Upper level of a 98 g quadcopter; 300 a year. Millimetres: x right, y forward, z up from the lower plate's underside.
- Posts: tops at z 17, (±23, 0), (0, -23.8), M2. Plate top: z 2; its front edge runs from y 27.1 at x ±10.2 to y 27.7 at x ±12.8.
- Rear motors hang from faces centred (±28.5, -53.1, 18.8), shafts down and 20° outward; four M2 on a 9 circle, first screw 70° from x. Thrust 1 N; crash 60 N upward.
- Camera spacers: outer faces 20.4 apart, bosses 8 x 3.6, pivot y 36.3, z 19.8.
- Controller below: M2 at 18 from the origin on both axes, 3 mm nuts seating at z 17; USB from above at (0, -0.5).
- Dipole: 1 thick, centre (0, -7.6, 29.4), leaning back, 47° from level, held at x ±10.7.
- Antenna feet: 4.6 across, (±7.5, -50.8, 20), rising 45° rearward, splayed 21°.
- Capacitor 6.3 x 9, below, lying along x from -3.6 to -12.6: axis y 19.2, z 6.05. Battery-lead tie: (10.4, 19.2), with the leads' tops at z 8.8.
- Receiver 10 x 10, taped below at (0, -32); the dipole's lead, 0.8 thick, runs to it.

Faces at many angles have to be held by one light piece. At 300 a year I sinter it in PA12, which needs no supports and no mould with slides.

A 1.5 mm deck joins the posts and the controller. Two cheeks, 2.6 mm thick and 1.8 round the spacers' slots, form the camera cage and stand on the lower plate. Their slots leave 0.25 mm round the spacers' bosses.

Each rear pad is 3 mm thick and 11.2 wide, where a strut and a cross member meet. At its neck the strut is 4.5 x 4.3 mm. Thrust gives at most 1.2 MPa there. Half of a 60 N crash gives 30 x 16.7 / 13.9 = 36 MPa, under PA12's 48 or so. At 3.3 mm deep it would be 30 x 16.7 / 8.2 = 61 MPa, and the arm would break at some 47 N. The cross member bears the other half. Where it leaves the antenna ledge it is 5 mm deep, which gives 30 x 17.4 / 15 = 35 MPa; 1 mm less would give 30 x 17.4 / 9.4 = 56 MPa. The extra depth of both runs out at the pad, to leave the motor screws' heads a flat seat.

Post and motor holes are 2.4 mm, since sintered holes come out small. Controller holes are 2.3, to leave the nuts a seat. The antenna seats are 5.1 mm, with room for glue.

The model, in CadQuery:

```python
"""Upper frame."""

import math
import cadquery as cq

PLATE_T = 2
POST_H = 15
POSTS = [(23, 0), (-23, 0), (0, -23.8)]
DECK_Z, DECK_T = PLATE_T + POST_H, 1.5
DECK_TOP = DECK_Z + DECK_T
REAR_X, REAR_Y, REAR_Z, CANT, PAD_TURN = 27.5, -53.1, 21.6, 20, 25.4
M2_SINTERED, M2_CLOSE = 2.4, 2.3  # a sintered hole may come out 0.25 small
MOTOR_PCD, SHAFT_HOLE = 9, 4.3  # micro motor mount: 4 x M2 on a 9 mm circle
PAD_W, PAD_R, PAD_T = 11.2, 2.2, 3
WHOOP_SQUARE = 25.5  # whoop board mount: 4 x M2 on a 25.5 mm square
DECK = [(0, 21.2), (8.4, 21.2, 2.5), (10.4, 23), (12.6, 23), (12.6, 15), (25.4, 2.2, 2), (25.4, -2.4, 2), (16.9, -10.9, 4), (16.6, -15.8),
        (18.6, -19.6, 4), (23.1, -19.4, 0.4), (22.1, -27.6), (21.6, -29.6), (19, -27), (13.5, -15), (0, -15)]
CAGE_IN, CAGE_TOP_X, CAGE_OUT, CAGE_FOOT_X = 10.2, 11.8, 12.8, 14.9
CAGE_TOP, ROOF_Z, ROOF_T, ROOF_REAR = 23.6, 23.3, 1.3, -3.7
SHOULDER_Y = (-9, 8.5, 15)
CHEEK_EDGE = [(ROOF_REAR, CAGE_TOP), (40.4, CAGE_TOP, 8.3), (48.3, 4.6, 1.5)]
CHEEK_EDGE_OUT = [(ROOF_REAR, 22), (39.9, 22, 7), (47.5, 4.6, 1.5)]
CHEEK_FOOT = [(46.6, 1, 1.5), (39.6, 2, 1), (37.4, -1.2, 3), (28.2, -1.8, 1), (28.2, PLATE_T), (24.8, PLATE_T),
              (24.8, 3.7, 0.6), (29.8, 4.3, 2), (33, 6.6, 3), (33, 11, 3), (26.5, DECK_Z, 3), (ROOF_REAR, DECK_Z)]
SCOOP = [(12, [(30.6, 25), (30.6, 16.6, 2), (47, 15), (47, 25)]), (13, [(29, 25), (29, 15.2, 3), (47, 13.2), (47, 25)])]
CHIN = [(29.2, -1.2, 1), (36.5, -0.6, 1), (36.5, 4.2, 1), (29.2, 4.2, 1)]
RECESS = [(DECK_TOP, 11.1, 5.2, 6.8, 0.8), (19, 9.2, 6.4, 8.3, 1.5), (20.4, 7.8, 7.4, 9.4, 2), (24, 4.4, 8.7, 11.2, 2.8)]  # z, rear y, half widths, radius
HUMP_ROOM = (21, 8)
USB_SLOT, USB_SLOT_Y = (10.6, 3.8, 0.9), -0.5
COAX_X, COAX_GROOVE = -4.6, (1.3, 17, 1)  # under the deck, from the slot toward the receiver
LUG, LUG_AT, LUG_EYE, LUG_BAR = (4.4, 4, 8.2), (10.4, 19.2), (2.3, 1.4), 1.4  # the right one takes the battery lead's tie, the left one the capacitor
LUG_TIP = DECK_Z - LUG[2]
BROW = [(21, -7.6, -11), (22.2, -5.9, -8.3), (ROOF_Z, ROOF_REAR, ROOF_REAR - 0.1)]  # z, y of its edge in the middle and at the side
SPINE = [(0, -3), (12, -3), (13, -16), (9.6, -16.9, 4), (4.5, -37.5, 20), (4.9, -43.4, 1), (6.2, -44.4), (6.2, -47.2), (0, -47.2)]
TAIL_Y = SPINE[-1][1]
SPINE_SIDE = [(-3, DECK_Z), (-3, 21.5), (-14, 21.3, 40), (TAIL_Y, 23.3), (TAIL_Y, DECK_Z)]
VALLEY = [(-12, 8.4), (TAIL_Y, 1.6)]  # y, half width at VALLEY_TOP
VALLEY_TOP, VALLEY_LEAN = 24, 28
VALLEY_FLOOR = [(-12.4, 21.7), (-18, 18.6, 5), (-27.5, 18.7, 6), (-32, 20.3, 5), (TAIL_Y - 1, 21.1)]
BOWL = [(18.7, -15, 2.6, 0.9), (19.2, -12.2, 4.9, 1.9), (20.3, -9.6, 6.9, 2.6), (22, -7, 8.9, 3)]  # z, y of its front, half width, radius
BOWL_WIDEST, BOWL_REAR = -12.6, -21
COVE = [(-5, 10.1, 21.4, 2.2), (-10, 10.6, 21.2, 2.9), (-13, 11.4, 21.2, 2.9), (-16, 12.6, 21.3, 2.4)]  # y, corner x and z, size
STRUT = [(10, -2), (11.6, -2), (15.1, -12.3), (24.8, -36.4), (20.3, -36.4), (10.4, -10.6, 6), (10, -6)]
STRUT_SIDE = [(-2, DECK_Z), (-2, 23), (-6.3, 25.3, 2), (-15.5, 25.3, 4), (-36.4, 21.6), (-36.4, 17.3), (-26.5, 16.7, 20),
              (-19.3, 12.2, 8), (-18, 10.6, 0.8), (-16.4, 10.9, 0.8), (-16.2, DECK_Z)]
KNUCKLE = [(-36.4, (20.3, 17.3), (24.8, 17.3), (24.8, 21.6), (20.3, 21.6)),
           (-40, (21.7, 17), (26.5, 17.7), (26.1, 21.5), (21.6, 20.9)),
           (-43.6, (22.4, 16.9), (28.7, 19), (27.9, 22.1), (21.9, 20.1))]  # y, four corners
PAD_INNER = -6.6
FIN_COVE = [(-19.3, 17.6, 2), (-24, 19.5, 1.7), (-28.6, 21.3, 0.5)]  # y, x at the strut, size
CROSS = [(4, -43.1), (23.4, -43.1, 3), (21.7, -38.6), (24.5, -40), (25.5, -46), (22.5, -50.5), (21.4, -50.5), (21.3, TAIL_Y, 2.2), (4, TAIL_Y)]
CROSS_SIDE = [(4, DECK_Z), (4, 23), (18, 20.6, 4), (21, 19.1, 4), (25.5, 20.7), (25.5, 18.2), (21.5, 16.4, 6)]  # deep against a crash, and down to the pad before the screw heads
CROSS_FACET = [(6.2, 2.9, 1.9), (17, 0.1, 0.1)]  # x, how far the bevel of the rear edge reaches forward and down
LEDGE = [(0, -50.2), (3.7, -50.2, 5.2), (5.9, -55.4, 0.8), (11.1, -55.2, 1.2), (11.1, -46), (0, -46)]
LEDGE_Z, LEDGE_T, LEDGE_COVE, LEDGE_BEVEL = 20, 1.9, 1.3, 0.35
EAR, EAR_DROP = [(10, -49.7), (12.9, -49.7, 0.6), (12.9, -53.4, 2.5), (11, -54.9), (10, -54.9)], 0.4
HOOK_AT, HOOK_TURN, HOOK_W = (20.3, -21.6, DECK_Z), 22, 2  # under the fin, for the motor leads
HOOK = [(1.6, 0.3), (1.6, -1.3), (-1, -1.3), (-1, -2.2), (2.5, -2.2, 0.8), (2.5, 0.3)]
COUNTERBORE_D, COUNTERBORE_H, SPOT_D = 4.1, 0.5, 4.6
DIPOLE_Y = -7.6
DIPOLE_Z = 29.4
DIPOLE_TILT = 47
CLIP_X, CLIP_W = 10.7, 1.4
CLIP = [(-9.2, 0.3), (-7.4, 2, 0.5), (-3.8, 2.6, 3), (3.7, 1.5, 0.8), (3.7, 0.55), (3.1, 0.15), (2.6, 0.15), (2.6, 0.6), (-3.8, 0.6), (-3.8, 0.05), (-2.2, 0.05),
        (-2.2, -0.55), (3.4, -0.55, 0.3), (3, -1.7, 0.7), (-2.6, -2.2, 3), (-3.6, -4.4), (-6.5, -4.4)]  # open at the tip to take the blade
CLIP_PEG, CLIP_PEG_Y = (1, 1, 2), -1.7
BUTTRESS, BUTTRESS_W = [(-8, -0.8), (1.6, -0.8), (1.4, -1.7, 0.5), (-2.6, -2.2, 3), (-3.6, -4.4), (-6.5, -4.4)], 3.2  # under the blade, against a knock from the side
ANTENNA_FOOT, ANTENNA_RISE, ANTENNA_SPLAY = (7.5, -50.8, LEDGE_Z), 45, 21
SEAT_D, SEAT_WALL, SEAT_FLOOR, PLUG_WAY = 5.1, 0.9, -2.6, 3.2  # a slot in the floor passes the lead with its plug on
SPACER_BOSS = [(33.4, 18, 0.9), (31.9, 19.6, 0.9), (31.9, 21.6, 0.9), (38.8, 21.6, 3.9), (40.4, 18, 0.9)]
SPACER_PLAY = 0.25
GLUE_GAP = 0.04
CAPACITOR_D, CAPACITOR_L, CAPACITOR_X, CAPACITOR_SADDLE = 6.3, 9, -3.6, 0.4
UPWARD = (True, True, False)


def polar(radius, angle, x=0, y=0):
    return x + radius * math.cos(math.radians(angle)), y + radius * math.sin(math.radians(angle))


def outline(points, plane="XY"):
    """A closed wire through points, with the corners rounded that have a radius."""
    corners, path = [cq.Vector(*p[:2]) for p in points], cq.Workplane(plane)
    for k, corner in enumerate(corners):
        back, on = (corners[k - 1] - corner).normalized(), (corners[(k + 1) % len(corners)] - corner).normalized()
        radius, half = points[k][2] if len(points[k]) > 2 else 0, back.getAngle(on) / 2
        reach = radius / math.tan(half)
        start, end = corner + back * reach, corner + on * reach
        path = path.lineTo(start.x, start.y) if k else path.moveTo(start.x, start.y)
        if radius:
            middle = corner + (back + on).normalized() * (radius / math.sin(half) - radius)
            path = path.threePointArc((middle.x, middle.y), (end.x, end.y))
    return path.close()


def whole(half):
    """A symmetric outline from its right half."""
    return [*half, *[(-p[0], *p[1:]) for p in reversed(half) if p[0]]]


def at_x(x):
    return cq.Plane.named("YZ", (x, 0, 0))


def at_y(y):
    return cq.Plane.named("XZ", (0, y, 0))


def at_z(z):
    return cq.Plane.named("XY", (0, 0, z))


def loft(sections, ruled=False):
    """A solid through closed wires."""
    return cq.Workplane(obj=cq.Solid.makeLoft([section.val() for section in sections], ruled))


def cove(plane, x, z, size, way):
    """The section of a fillet in the corner at x, z, sunk a little into both of its walls."""
    return (
        cq.Workplane(plane)
        .moveTo(x + way * size, z)
        .threePointArc((x + way * 0.3 * size, z + 0.3 * size), (x, z + size))
        .lineTo(x - way * 0.4, z - 0.4)
        .close()
    )


def common(plan, side, way):
    """What a plan and a side profile have in common."""
    return outline(plan).extrude(40).intersect(outline(side, way).extrude(70))


def pad_place():
    return cq.Location((REAR_X, REAR_Y, REAR_Z), (0, -CANT, 0))


def antenna_place():
    return cq.Location(ANTENNA_FOOT, (0, 0, ANTENNA_SPLAY)) * cq.Location((0, 0, 0), (90 - ANTENNA_RISE, 0, 0))


DIPOLE_PLACE = cq.Location((0, DIPOLE_Y, DIPOLE_Z), (0, 0, 180)) * cq.Location((0, 0, 0), (DIPOLE_TILT, 0, 0))
CAPACITOR_PLACE = cq.Location((CAPACITOR_X, LUG_AT[1], LUG_TIP + CAPACITOR_SADDLE - CAPACITOR_D / 2), (0, -90, 0))
FC_HOLES = [polar(WHOOP_SQUARE / math.sqrt(2), 90 * k) for k in range(4)]


def roof():
    """The block between the cheeks, with the recess behind the camera and the brow at its rear."""
    front = DECK[0][1]
    recess = loft([outline(whole([(wide, front + 1), (wide, front - 5, 12), (narrow, rear, r)]), at_z(z)) for z, rear, narrow, wide, r in RECESS])
    brow = loft([outline(whole([(CAGE_IN, ROOF_REAR + 1), (CAGE_IN, side), (0, middle)]), at_z(z)) for z, middle, side in BROW], ruled=True)
    block = outline(whole([(CAGE_IN, front), (CAGE_IN, ROOF_REAR + 1)]), at_z(DECK_Z)).extrude(ROOF_Z - DECK_Z)
    return block.cut(recess).union(brow)


def valley():
    """The V between the ribs of the spine, cut off below by its stepped floor."""
    groove = loft([outline([(wide, VALLEY_TOP), (-wide, VALLEY_TOP), (0, VALLEY_TOP - wide / math.tan(math.radians(VALLEY_LEAN)))], at_y(y)) for y, wide in VALLEY], ruled=True)
    floor = outline([*VALLEY_FLOOR, (TAIL_Y - 1, VALLEY_TOP + 1), (VALLEY_FLOOR[0][0], VALLEY_TOP + 1)], at_x(-CAGE_IN)).extrude(2 * CAGE_IN)
    return groove.intersect(floor)


def cheek():
    """The right wall of the cage. Its foot stands on the plate's front bar, and its shoulder slopes down to the wing."""
    rear, full, nose = SHOULDER_Y
    wall = (
        outline(CHEEK_EDGE + CHEEK_FOOT, at_x(CAGE_IN)).extrude(CAGE_TOP_X - CAGE_IN)
        .union(loft([outline(CHEEK_EDGE + CHEEK_FOOT, at_x(CAGE_TOP_X)), outline(CHEEK_EDGE_OUT + CHEEK_FOOT, at_x(CAGE_OUT))], ruled=True))
        .cut(loft([outline(points, at_x(x)) for x, points in SCOOP], ruled=True))
        .cut(outline(SPACER_BOSS, at_x(CAGE_IN)).offset2D(SPACER_PLAY).extrude(CAGE_OUT - CAGE_IN))
    )
    shoulder = [(CAGE_OUT, DECK_TOP), (CAGE_FOOT_X, DECK_TOP), (CAGE_OUT, CHEEK_EDGE_OUT[0][1])]
    corners = [*[(x, full, z) for x, z in shoulder], (CAGE_OUT, nose, DECK_TOP)]
    sides = [cq.Face.makeFromWires(cq.Wire.makePolygon(corners[:k] + corners[k + 1:], close=True)) for k in range(4)]
    return (
        wall.union(outline(shoulder, at_y(full)).extrude(full - ROOF_REAR))
        .union(cq.Workplane(obj=cq.Solid.makeSolid(cq.Shell.makeShell(sides))))
        .union(loft([outline([(CAGE_IN, DECK_TOP), shoulder[1], (CAGE_TOP_X, CAGE_TOP), (CAGE_IN, CAGE_TOP)], at_y(ROOF_REAR)),
                     outline([(CAGE_IN + 1, DECK_TOP), (CAGE_FOOT_X + 0.6, DECK_TOP), (CAGE_FOOT_X - 0.6, CAGE_TOP), (CAGE_IN + 1, CAGE_TOP)], at_y(rear - 2))], ruled=True))
    )


def rear_arm():
    """The right strut and cross member, and the canted motor pad in which they meet."""
    place, neck = pad_place(), TAIL_Y - REAR_Y
    outer = (PAD_W / 2 - neck * math.sin(math.radians(PAD_TURN))) / math.cos(math.radians(PAD_TURN))
    corners = [(*polar(PAD_W / math.sqrt(2), PAD_TURN + turn), PAD_R) for turn in (-45, -135)]
    bend = (-PAD_W / 2 - PAD_INNER * math.cos(math.radians(PAD_TURN))) / math.sin(math.radians(PAD_TURN))
    root = [(place * cq.Location((e, neck, n))).toTuple()[0] for e, n in ((PAD_INNER, -PAD_T), (outer, -PAD_T), (outer, 0), (PAD_INNER, 0))]
    (x0, z0), (x1, z1, _) = CROSS_SIDE[1:3]
    crest = [z0 + (z1 - z0) * (x - x0) / (x1 - x0) for x, _, _ in CROSS_FACET]
    facet = loft([outline([(TAIL_Y - reach / 2, z - 1.5 * drop), (TAIL_Y + 1.5 * reach, z + drop / 2), (TAIL_Y - reach / 2, z + drop)], at_x(x))
                  for (x, reach, drop), z in zip(CROSS_FACET, crest)], ruled=True)
    holes = (
        cq.Workplane(cq.Plane(place))
        .circle(SHAFT_HOLE / 2)
        .polarArray(MOTOR_PCD / 2, PAD_TURN + 45, 360, 4)
        .circle(M2_SINTERED / 2)
        .extrude(PAD_T + 1, both=True)
    )
    hook_plane = cq.Plane(cq.Location(HOOK_AT, (0, 0, HOOK_TURN)) * cq.Location((0, 0, 0), (90, 0, 0)))
    return (
        common(STRUT, STRUT_SIDE, "YZ")
        .union(loft([outline(points, at_y(y)) for y, *points in [*KNUCKLE, (TAIL_Y, *[(x, z) for x, _, z in root])]]))
        .union(outline([(outer, neck), *corners, (PAD_INNER, bend, 3), (PAD_INNER, neck)], cq.Plane(place)).extrude(-PAD_T))
        .union(common(CROSS, CROSS_SIDE, "XZ"))
        .cut(facet)
        .cut(holes)
        .union(outline(HOOK, hook_plane).extrude(HOOK_W / 2, both=True))
    )


def tail():
    """The right half of the antenna ledge, with its ear and the socket under it."""
    shelf = (
        outline(LEDGE, at_z(LEDGE_Z)).extrude(-LEDGE_T)
        .faces(">Z").edges()
        .filter(lambda edge: edge.Center().x > 0.1 and edge.Center().y < TAIL_Y)
        .chamfer(LEDGE_BEVEL)
    )
    socket = cq.Workplane(cq.Plane(antenna_place() * cq.Location((0, 0, SEAT_FLOOR - SEAT_WALL)))).circle(SEAT_D / 2 + SEAT_WALL).extrude(6)
    return (
        socket.intersect(outline(LEDGE, at_z(LEDGE_Z - 0.5)).extrude(-10))
        .union(shelf)
        .union(outline(EAR, at_z(LEDGE_Z - EAR_DROP)).extrude(EAR_DROP - LEDGE_T))
    )


clip_plane = cq.Plane(DIPOLE_PLACE * at_x(-CLIP_X).location)
seat_plane = cq.Plane(antenna_place() * cq.Location((0, 0, SEAT_FLOOR)))
inner, outer = LUG_AT[0] - LUG[0] / 2, LUG_AT[0] + LUG[0] / 2
plug_way = (
    cq.Workplane(seat_plane).circle(SEAT_D / 2).extrude(-4)
    .intersect(cq.Workplane(seat_plane).rect(SEAT_D + 1, PLUG_WAY).extrude(-4))
)
frame = (
    outline(DECK, at_z(DECK_Z)).extrude(DECK_T)
    .union(common(SPINE, SPINE_SIDE, "YZ"))
    .union(cheek())
    .union(rear_arm())
    .union(tail())
    .union(outline(CHIN, at_x(0)).extrude(CAGE_IN))
    .union(cove(at_x(0), TAIL_Y, LEDGE_Z, LEDGE_COVE, -1).extrude(CROSS_FACET[0][0]))
    .union(loft([cove(at_y(y), x, z, size, -1) for y, x, z, size in COVE]))
    .union(loft([cove(at_y(y), x, DECK_TOP - 0.05, size, 1) for y, x, size in FIN_COVE]))
    .union(outline(CLIP, clip_plane).extrude(CLIP_W / 2, both=True))
    .union(outline(BUTTRESS, clip_plane).extrude(BUTTRESS_W / 2, both=True))
    .union(cq.Workplane(origin=(CLIP_X + 0.1, CLIP_PEG_Y, ROOF_Z)).box(*CLIP_PEG, centered=UPWARD))
    .union(outline([(inner, DECK_Z), (inner, LUG_TIP, LUG_BAR), (outer, LUG_TIP), (outer, DECK_Z)], at_y(LUG_AT[1])).extrude(LUG[1] / 2, both=True))
    .cut(cq.Workplane(seat_plane).circle(SEAT_D / 2).extrude(10))
    .cut(plug_way)
    .mirror("YZ", union=True)
    .union(roof())
)

# the dished valley between the ribs of the spine
frame = frame.cut(valley()).cut(
    loft([outline(whole([(0, front, 2 * r), (wide, BOWL_WIDEST + (z - BOWL[-1][0]) * 1.2, r), (wide / 3, BOWL_REAR)]), at_z(z)) for z, front, wide, r in BOWL])
)

# room for the USB socket, and the slot that reaches it
usb = cq.Workplane(origin=(0, USB_SLOT_Y, DECK_Z))
frame = (
    frame
    .cut(usb.box(*HUMP_ROOM, ROOF_Z - ROOF_T - DECK_Z - 0.6, centered=UPWARD).edges("|Z").fillet(2))
    .cut(usb.box(*USB_SLOT[:2], CAGE_TOP - DECK_Z, centered=UPWARD).edges("|Z").fillet(USB_SLOT[2]))
)

# the way of the dipole's lead, the eye for the cable tie and the saddle of the capacitor
frame = (
    frame
    .cut(cq.Workplane(origin=(COAX_X, USB_SLOT_Y - (HUMP_ROOM[1] + COAX_GROOVE[1]) / 2 + 0.5, DECK_Z)).box(*COAX_GROOVE, centered=UPWARD))
    .cut(cq.Workplane(origin=(*LUG_AT, LUG_TIP + LUG_BAR)).box(LUG_EYE[0], LUG[1], LUG_EYE[1], centered=UPWARD))
    .cut(cq.Workplane(cq.Plane(CAPACITOR_PLACE)).circle(CAPACITOR_D / 2 + GLUE_GAP).extrude(CAPACITOR_L + 1))
)

# screws of the posts and of the flight controller; the latter's holes are closer, to leave a seat for the sleeve nuts
for places, across, z in (
    (POSTS, M2_SINTERED, DECK_Z),
    (FC_HOLES, M2_CLOSE, DECK_Z),
    (FC_HOLES, COUNTERBORE_D, DECK_TOP - COUNTERBORE_H),
    (POSTS[2:], SPOT_D, DECK_TOP),
):
    frame = frame.cut(cq.Workplane(at_z(z)).pushPoints(places).circle(across / 2).extrude(4))

result = frame
```
